Compressed air for the blast guns has to rise through the sloping hopper wall of a wet blast cabinet. Design the piece that carries it through.

Heights are from the top face of the pipe union below, which has a G1/2 female thread, 15 mm deep. A welded sleeve in the hopper, 21.6 mm bore, stands from 15 to 70 mm. In it an O-ring 21 x 2.5 sits at 63 mm and has to seal on this part. At 77 mm begins the air distributor, again G1/2 female and 15 mm deep. Both threads engage 13 mm.

The part is fitted to the distributor first, then pushed down through the O-ring, which mustn't be cut. It carries 1.5 m³/min of free air at 4 bar, and up to 7 bar. Slurry splashes the upper end. One per cabinet, 40 a year.

Standard DN 15 pipe nearly fills the sleeve, so I start from that: stainless 304, 21.3 mm outside and 14.9 mm bore, cut to length and threaded on a lathe.

The length is 77 mm between the faces plus 13 mm of thread at each end, 103 mm in all. Each G1/2 thread is 19 mm long, which leaves some spare for sealing up. Between them the pipe stays plain, and the O-ring sits on that plain part, 76 mm from the lower end.

The thread's crest is 20.96 mm, just under the pipe's own diameter, and its end is chamfered. It therefore passes the O-ring without stretching it further than the pipe does. Bare, it can still cut it: the crests are only 0.17 mm a side lower than the pipe, so the O-ring presses on them as they pass. Before the part is pushed down, the lower thread must be wrapped in smooth tape 0.1 mm thick, over its end too, and greased. Even where two layers lap, that makes 21.36 mm, which passes the 21.6 mm sleeve. Tape and grease come off below the sleeve, before the union is screwed on.

At 4 bar the air takes a fifth of its free volume, so it moves at about 29 m/s, fine for so short a piece. At 7 bar the wall under the thread, some 1.9 mm, sees about 3 MPa.

CAD program (build123d, mm):

```python
"""Air riser. z = 0 is its lower end, 13 mm below the top face of the union."""

import math
from build123d import *

G12 = (20.96, 1.814)
WIDTH = 1500
HALF = WIDTH / 2
LEG_FRONT = 80
TAIL_HEX = 8
TAIL_THREAD = 13
G12_DEEP = 15
AIR_PIPE = (21.3, 14.9)
REGULATOR_AT = (89, 640)
AIR_LINE = 35
REGULATOR_L = 70
AIR_TEE_Z = 858
BLAST_VALVE_L = 58
UNION_L = 40


def sin(degrees):
    return math.sin(math.radians(degrees))


def tan(degrees):
    return math.tan(math.radians(degrees))


def frame(origin, z_dir, x_dir):
    return Plane(origin=origin, x_dir=x_dir, z_dir=z_dir).location


def point(place, x=0, y=0, z=0):
    return (place * Pos(x, y, z)).position


RIGHT_WING = frame((HALF - LEG_FRONT, 0, 0), (-1, -1, 0), (1, -1, 0))
AIR = frame(point(RIGHT_WING, -REGULATOR_AT[0], 0, -AIR_LINE), (0, 0, 1), (1, -1, 0))
BLAST_VALVE_Z = REGULATOR_AT[1] + (REGULATOR_L + BLAST_VALVE_L) / 2 + TAIL_HEX
UNION = AIR * Pos(0, 0, BLAST_VALVE_Z + BLAST_VALVE_L / 2)
RISER_Z = point(UNION).Z + UNION_L - TAIL_THREAD
RISER_L = AIR_TEE_Z + TAIL_THREAD - RISER_Z


def route(points, radii, closed=False):
    """Straights through the points, with an arc of the given radius at each corner; a negative one is a chamfer."""
    points, edges, ends = [Vector(p) for p in points], [], []
    for k, (here, r) in enumerate(zip(points, radii)):
        if not r:
            ends.append((here, None, here))
            continue
        back, on = (points[k - 1] - here).normalized(), (points[(k + 1) % len(points)] - here).normalized()
        if r < 0:
            ends.append((here - back * r, None, here - on * r))
            continue
        half = back.get_angle(on) / 2
        ends.append((here + back * (r / tan(half)), here + (back + on).normalized() * (r / sin(half) - r), here + on * (r / tan(half))))
    for k, (start, middle, end) in enumerate(ends):
        if middle is not None:
            edges.append(Edge.make_three_point_arc(start, middle, end))
        elif start != end:
            edges.append(Edge.make_line(start, end))
        if closed or k < len(ends) - 1:
            edges.append(Edge.make_line(end, ends[(k + 1) % len(ends)][0]))
    return Wire(edges)


def outline(*corners):
    """A sketch through (x, y) or (x, y, corner radius), facing +z."""
    if sum(a[0] * b[1] - a[1] * b[0] for a, b in zip(corners, corners[1:] + corners[:1])) < 0:
        corners = corners[::-1]
    return Face(route([c[:2] for c in corners], [c[2] if len(c) > 2 else 0 for c in corners], closed=True))


def section(*corners):
    """Half the section of a round piece, through (diameter, z) or (diameter, z, corner radius)."""
    return Plane.XZ * outline(*[(c[0] / 2, *c[1:]) for c in corners])


pipe = AIR_PIPE
length = RISER_L
thread = G12
foot = G12_DEEP + 4
head = G12_DEEP + 4

chamfer_by = -round(0.65 * thread[1], 1)
lower = [(thread[0], 0, chamfer_by), (thread[0], foot), (pipe[0], foot + 1)] if foot else [(pipe[0], 0)]
with BuildPart() as piece:
    revolve(section((pipe[1], 0), *lower, (pipe[0], length - head - 1), (thread[0], length - head), (thread[0], length, chamfer_by), (pipe[1], length)), Axis.Z)

result = piece.part
```
